- Rides on a robot's sliding bumper. It keeps a switch pressed at rest, releases it on contact, and takes the return spring's push.
- Datum: bumper floor's top face, at the first of two 4 mm screw holes; y ahead. The second hole is at (31.3, 20).
- The bumper moves 6 mm toward −y.
- Switch plunger: on x 0, 31 mm up, pressed when its tip is at y 5.
- Rest stop: a fixed edge at y 5, from 24 to 26 mm up, under the plunger.
- Spring: 8 mm outside, on x 31.3, 31 mm up, from a fixed end at y −2, 20 long when fitted. It pushes ahead with 7 N at rest and 12 N at full stroke.
- A fixed plate lies 18 to 24 mm up. Openings 17 wide and 19 long, centred at (0,−3) and (31.3, 17), lead through it.
- 200 a year; damp.

Switch and spring sit above a plate and the bumper below it, so the piece needs two posts that reach up through the openings. A common foot, 14 mm high, joins them and stays 4 mm under the plate. One piece keeps finger and spring post in register, which two loose posts wouldn't.

Each post is 14 × 10 mm and 38 mm high. With 6 mm of travel that leaves 1.5 mm of room all round in the openings.

The first post's front face does two jobs. It presses the plunger, and it lands on the fixed edge at the same y. The rest position and the switch point thus come from one surface. The second post has a pocket 8.6 mm wide and 3 mm deep that keeps the spring in line.

Tapping screws from below bite into 2.8 mm holes in the foot. Forces are only 12 N, so PA12 printed from powder serves, without a tool for 200 pieces.

The part in CadQuery (millimetres):

```python
"""Bumper striker, drawn where it sits in the robot: the brief's datum is at (-19.3, 180, 43), with the axes the same way round."""

import cadquery as cq

WALL = 3
SKIRT_Z = 40
CASTOR_H = 61
PLATE_Z = CASTOR_H
PLATE_T = 6
PLATE_TOP = PLATE_Z + PLATE_T
STRIKER = (14, 10, 38)
STRIKER_X = 12
STRIKER_Y = 200
STRIKER_FOOT = 14
STRIKER_BACK = STRIKER_Y - STRIKER[1] / 2
MICRO = (27.8, 15.9, 10.3)
MICRO_TIP = (-6.3, -9)
MICRO_SEAT = 2
MICRO_AT, MICRO_Z = (-13, 194), PLATE_TOP + MICRO_SEAT
FINGER_FACE = MICRO_AT[1] + MICRO_TIP[1]
STRIKER_POSTS = ((MICRO_AT[0] + MICRO_TIP[0], FINGER_FACE - STRIKER[1] / 2), (STRIKER_X, STRIKER_Y))  # the finger behind the switch, and the post that the spring pushes
RETURN_OD = 8
RETURN_POCKET = 3
RETURN_SEAT = (STRIKER_X, STRIKER_BACK, MICRO_Z + MICRO[2] / 2)


finger, spring_post = (cq.Vector(*p) for p in STRIKER_POSTS)
base = cq.Workplane("XY", origin=(0, 0, SKIRT_Z + WALL))

foot = (
    base.center((finger.x + spring_post.x) / 2, (finger.y + spring_post.y) / 2)
    .rect(spring_post.x - finger.x + STRIKER[0], spring_post.y - finger.y + STRIKER[1])
    .extrude(STRIKER_FOOT)
    .edges("|Z")
    .fillet(1)
)
posts = (
    base.pushPoints(STRIKER_POSTS)
    .rect(*STRIKER[:2])
    .extrude(STRIKER[2])
    .edges("|Z")
    .fillet(1)
)
striker = foot.union(posts).faces(">Z").edges().chamfer(0.8)

spring_pocket = (
    cq.Workplane("XZ", origin=RETURN_SEAT)
    .circle(RETURN_OD / 2 + 0.3)
    .extrude(-RETURN_POCKET)
)
screw_holes = base.pushPoints(STRIKER_POSTS).circle(1.4).extrude(12)
striker = striker.cut(spring_pocket).cut(screw_holes)

result = striker
```
